A metal link is wanted between the house earth wire and the aluminium rail of a ceiling light, and it also holds the plastic feed to the rail. Positions run from the rail's end, positive towards the feed. The feed's deck supports the link from below and ends at -33.5 mm, short of the stud. An M3 stud hangs from the rail's back at -37 mm, with its end face 2 mm above the level of the deck, and the link must slide in under it as the feed is pushed home. M3 screws come from below at 8 mm (to the deck), 22 mm (a cover) and 43 mm (the earth wire, up to 2.5 mm²), and one goes up into the stud. The way out of the feed is 10.1 mm wide. Dry indoor use, 100,000 a year.

Galvanised steel strip, 2 mm thick, fills the space between deck and stud exactly, so the securing screw clamps metal on metal and the joint does not rely on plastic. Steel also holds a thread: 2 mm gives four turns of M3, so the three screws in the feed need no nuts.

It is 9.5 mm wide. Even at its narrowest, beside the 3.4 mm clearance hole for the stud's screw, 12 mm² remain. Over the 80 mm from earth wire to stud that is under 1 milliohm.

The strip would butt against the stud on its way in, as its top is level with the stud's face. So its tip is bent down by 20 degrees beyond the stud's hole. The tip drops 1.9 mm and leads the strip under. The inner bend radius is one thickness, and the tip's corners are rounded.

A progressive die pierces, taps and bends it in one pass.

CAD program (OpenSCAD, mm):

```openscad
// Earth strip.

$fn = 96;

COVER_X = 22;
// screws along the earth strip
SECURE_X = -37;
STRIP_X = 8;
EARTH_X = 43;
// earth strip
STRIP_W = 9.5;
STRIP_T = 2;
STRIP_END = 5;
// its tip is bent down to lead it under the stud
RAMP_X = SECURE_X - 8;
RAMP_L = 5;
RAMP_ANGLE = 20;
M3_FREE = 3.4;

BEND_STEPS = 8;
eps = 0.01;

// point of the bend at radius r, after a turn of a degrees
function bend(r, a) = [RAMP_X - r * sin(a), -STRIP_T + r * cos(a)];

// the bend's inside has radius STRIP_T; its outside has twice that radius
module profile() {
    ramp = RAMP_L * [-cos(RAMP_ANGLE), -sin(RAMP_ANGLE)];
    polygon(concat(
        [[EARTH_X + STRIP_END, 0], [EARTH_X + STRIP_END, STRIP_T]],
        [for (i = [0 : BEND_STEPS]) bend(2 * STRIP_T, RAMP_ANGLE * i / BEND_STEPS)],
        [bend(2 * STRIP_T, RAMP_ANGLE) + ramp, bend(STRIP_T, RAMP_ANGLE) + ramp],
        [for (i = [BEND_STEPS : -1 : 0]) bend(STRIP_T, RAMP_ANGLE * i / BEND_STEPS)]
    ));
}

// waste outside a rounded corner at the origin
module corner(r, h) {
    linear_extrude(h)
        difference() {
            translate([-eps, -eps])
                square(r + eps);
            translate([r, r])
                circle(r);
        }
}

module hole(x, d) {
    translate([x, 0, -eps])
        cylinder(d = d, h = STRIP_T + 2 * eps);
}

difference() {
    rotate([90, 0, 0])
        linear_extrude(STRIP_W, center = true)
            profile();

    // rounded corners of the tip, square to the ramp
    translate([RAMP_X, 0, -STRIP_T])
        rotate([0, -RAMP_ANGLE, 0])
            for (side = [0, 1])
                mirror([0, side, 0])
                    translate([-RAMP_L, -STRIP_W / 2, STRIP_T - eps])
                        corner(STRIP_T, STRIP_T + 2 * eps);

    hole(SECURE_X, M3_FREE);
    for (x = [STRIP_X, COVER_X, EARTH_X])
        hole(x, 3); // M3
}
```
